A stepping motor's rotor has six toothed cores on one shaft, in pairs with a flat magnet ring between them. This is the sheet that all six are stacked from.

What it has to do:
- Give 200 full steps a turn with a two-phase stator of 48 mm bore, across a gap of 0.08 mm.
- Let the two cores of a pair stand half a tooth apart, with one sheet shape for both.
- Fit a shaft of 19.94 mm with one lengthwise groove, 4.04 mm wide, its floor 7.8 mm from the axis.
- Carry 9.3 N m into that groove, shared by 167 sheets that make 83.5 mm of iron.
- Seat against magnet rings of 46 mm outside and 20.2 mm bore.
- Allow a loading nest to refuse a core that lies the wrong way up.

Yearly need: 835,000 sheets.

Two hundred steps on two phases take 50 teeth. They are parted by round grooves of 1.95 mm, which leave about 1.05 mm of tooth.

The half-tooth offset comes from one detail. The teeth stand 1.8° off the tab, a quarter of their 7.2° pitch. A core turned over stands 1.8° off the other way, so the pair differs by 3.6°. One progressive die then serves every core, in 0.5 mm M400-50A with bonding varnish. The outside is ground to 47.84 mm after stacking. It needs that: a core has 0.06 mm of play on the shaft, so it can sit 0.03 mm off centre, over a third of the gap. A sheet punched at 47.84 mm would leave nothing to grind, so the die punches the outside to 48.04 mm, 0.1 mm more a side, and the program draws it so. The grooves are centred on the ground outside, where the teeth get their width.

The tab is 4 mm wide and 2 mm high, and clears the groove's floor by 0.2 mm. Round reliefs at its roots keep the corners off the shaft. About 1 mm of flank bears, so 9.3 N m presses it with 9,300 / 8.8 / (83.5 × 1.05) = 12 MPa.

Two 4 mm holes lie on a line at 45° to the tab. Turned over, that line points elsewhere, and the nest's pins refuse the core. The nest must hold the tab too: on the pins alone, a core turned over still fits, with its tab a quarter turn off. So the nest's designer is asked for a post in the middle, 19.94 mm thick and grooved like the shaft, with its groove at 45° to the pins' line.

CAD program (build123d, mm):

```python
"""Rotor lamination."""

import math
from build123d import *

SHEET_T = 0.5  # stator and cores are stacked under load to their height within 0.25, with a sheet more or less as the strip runs
BORE_D, AIR_GAP = 48, 0.08  # bore and rotor are ground after stacking
ROTOR_D, ROTOR_TEETH, ROTOR_GROOVE = BORE_D - 2 * AIR_GAP, 50, 1.95
GRIND_STOCK = 0.1  # a side; the sheet is punched this much larger than the ground rotor
CORE_BORE, TAB_W, TAB_H, TAB_R, TAB_RELIEF = 20, 4, 2, 0.25, 1  # the tab runs in the shaft's groove
TOOTH_TURN = 90 / ROTOR_TEETH  # the teeth stand a quarter pitch off the tab, so that a core turned over stands half a pitch off its mate
INDEX_D, INDEX_R, INDEX_HOLES, INDEX_TURN = 4, 15.5, 2, 45  # for the pins of the loading nest, which holds the tab too, and so takes a core only one way up


def turned(point, angle):
    """A point or corner turned about the axis."""
    c, s = math.cos(math.radians(angle)), math.sin(math.radians(angle))
    return (point[0] * c - point[1] * s, point[0] * s + point[1] * c, *point[2:])


def row(count, pitch):
    return [(k - (count - 1) / 2) * pitch for k in range(count)]


ROTOR_GROOVES = [turned((0, ROTOR_D / 2), TOOTH_TURN + (k + 0.5) * 360 / ROTOR_TEETH) for k in range(ROTOR_TEETH)]
INDEXES = [turned((0, INDEX_R), INDEX_TURN + k * 360 / INDEX_HOLES) for k in range(INDEX_HOLES)]
TAB_ROOTS = [(x, math.sqrt((CORE_BORE / 2) ** 2 - x ** 2)) for x in row(2, TAB_W)]

with BuildPart() as sheet:
    with BuildSketch():
        Circle(ROTOR_D / 2 + GRIND_STOCK)
        Circle(CORE_BORE / 2, mode=Mode.SUBTRACT)
        with Locations((0, CORE_BORE / 2)):
            RectangleRounded(TAB_W, 2 * TAB_H, TAB_R)
        with Locations(TAB_ROOTS):
            Circle(TAB_RELIEF / 2, mode=Mode.SUBTRACT)
        with Locations(ROTOR_GROOVES):
            Circle(ROTOR_GROOVE / 2, mode=Mode.SUBTRACT)
        with Locations(INDEXES):
            Circle(INDEX_D / 2, mode=Mode.SUBTRACT)
    extrude(amount=SHEET_T)

result = sheet.part
```
